Last gear in a side brush drive; there are two in each robot, so 120,000 a year.

It sits fast on a steel shaft, 4 mm round with two flats 3 mm apart, and rests on a shoulder, which is the datum for heights.
- Driver: 12 teeth, module 0.5, 20°, shifted out by a quarter module, 13 mm away, from 0 to 3.0. The ratio is 10:3.
- A second gear on the driver's axis, 18.75 mm across, passes over this one from 3.0 to 5.5.
- The case's floor is 0.3 mm below the shoulder. It has a ring groove 0.4 deep at radius 6.5.
- The cover's boss is 5.3 above.

Expect 140 rpm, and 0.15 N m when the brush jams. Grease is present.

A jam puts 0.15 / 0.010 = 15 N on a tooth. This gear is shifted in by as much as its driver is shifted out, which leaves its teeth 0.88 mm thick at the root. At worst the force acts 1.04 mm above the root of a single tooth, 2.7 mm wide: that is about 6 x 15 x 1.04 / (2.7 x 0.88²) = 45 MPa, which acetal, with a yield point of some 65 MPa, bears in a jam. So this gear can be moulded, quiet and cheap.

The toothed disc alone would be a short seat for the flats, so a hub carries the bore on to 5.1 mm. The neighbouring gear limits that hub: its teeth pass 3.6 mm from the shaft's axis. The hub is 6.8 mm across and clears them by 0.2 mm. The disc's top stays 0.3 mm below the same gear.

The bore is 0.04 mm under the shaft's size, both round and across the flats, so it presses on without play.

The gate lies under the disc at radius 6.5 mm, over the floor's groove, where its stub touches nothing.

CAD program (build123d, mm):

```python
"""Brush gear."""

from math import acos, cos, degrees, dist, pi, radians, sin, tan
from build123d import *

DRAFT = 0.6
SIDES = (1, -1)  # left, right
FINE = 0.5
BRUSH_GEAR = 40
SEAT_D = 4
SEAT_AF = 3
BRUSH_SHAFT_STEPS = (37, 41.5, 46.9, 52, 61.2)


def toward(start, length, angle):
    return start[0] + length * cos(radians(angle)), start[1] + length * sin(radians(angle))


def outline(points, r=0, corners=None):
    """A flat polygon, with the listed corners (or all) rounded."""
    face = Face(Wire.make_polygon(points))
    face = face if face.normal_at().Z > 0 else Face(Wire.make_polygon(points[::-1]))
    spots = points if corners is None else [points[k] for k in corners]
    return face.fillet_2d(r, [v for v in face.vertices() if any(dist((v.X, v.Y), p) < 1e-4 for p in spots)]) if r else face


def drafted(face, z0, z1, angle=DRAFT):
    """The face raised from z0 to z1; its sides lean in toward z1."""
    solid = Solid.extrude(face.moved(Pos(0, 0, z0)), (0, 0, z1 - z0))
    sides = [f for f in solid.faces() if abs(f.normal_at().Z) < 0.5]
    return solid.draft(sides, Plane((0, 0, z0), z_dir=(0, 0, z1 - z0)), angle) if angle else solid


def slab(x0, x1, y0, y1, z0, z1, angle=DRAFT, r=0):
    return drafted(outline([(x0, y0), (x1, y0), (x1, y1), (x0, y1)], r), z0, z1, angle)


def block(x0, x1, y0, y1, z0, z1, r=0):
    return slab(x0, x1, y0, y1, z0, z1, 0, r)


def peg(at, z0, z1, d, angle=DRAFT):
    """A round post or hole of diameter d at z0, which narrows toward z1."""
    base, end = Plane((*at, z0), x_dir=(1, 0, 0), z_dir=(0, 0, z1 - z0)), d / 2 - abs(z1 - z0) * tan(radians(angle))
    return Solid.make_cone(d / 2, end, abs(z1 - z0), base) if angle else Solid.make_cylinder(d / 2, abs(z1 - z0), base)


def rod(at, z0, z1, d):
    return peg(at, z0, z1, d, 0)


def common(first, *others):
    for other in others:
        first = Compound((first & other).solids())
    return first


def cut(*solids):
    add(list(solids), mode=Mode.SUBTRACT)


def teeth(module, count):
    """Involute teeth of 20 degrees, one on +x; pinions are shifted out by a quarter module and their wheels in."""
    shift, height = (0.25, 0.9) if count < 17 else (-0.25, 1)
    pitch, pressure = module * count / 2, radians(20)
    base, tip, root = pitch * cos(pressure), pitch + module * (height + shift), pitch - module * (1.25 - shift)
    roll = lambda a: tan(a) - a
    half = lambda r: degrees((pi / 2 + 2 * shift * tan(pressure) - 0.09) / count + roll(pressure) - roll(acos(min(base / r, 1))))
    foot, edges = max(base, root), []
    for k in range(count):
        point = lambda r, hand, n=k: toward((0, 0), r, 360 * n / count + hand * half(r))
        edges += [Edge.make_three_point_arc(*(point(r, hand) for r in (foot, (foot + tip) / 2, tip))) for hand in SIDES]
        edges += [Edge.make_line(point(tip, -1), point(tip, 1)), Edge.make_line(point(root, 1), point(root, -1, k + 1))]
        edges += [Edge.make_line(point(root, hand), point(foot, hand)) for hand in SIDES if foot > root]
    face = Face(Wire(edges))
    return face if face.normal_at().Z > 0 else -face


def keyed(d, flats, z0, z1):
    """A round seat with two flats, toward +x and -x."""
    return common(rod((0, 0), z0, z1, d), block(-flats / 2, flats / 2, -d, d, z0 - 1, z1 + 1))


with BuildPart() as gear:
    extrude(teeth(FINE, BRUSH_GEAR), 2.7)
    add(peg((0, 0), 0, BRUSH_SHAFT_STEPS[3] - BRUSH_SHAFT_STEPS[2], 6.8))
    cut(keyed(SEAT_D - 0.04, SEAT_AF - 0.04, -1, 6))

result = gear.part
```
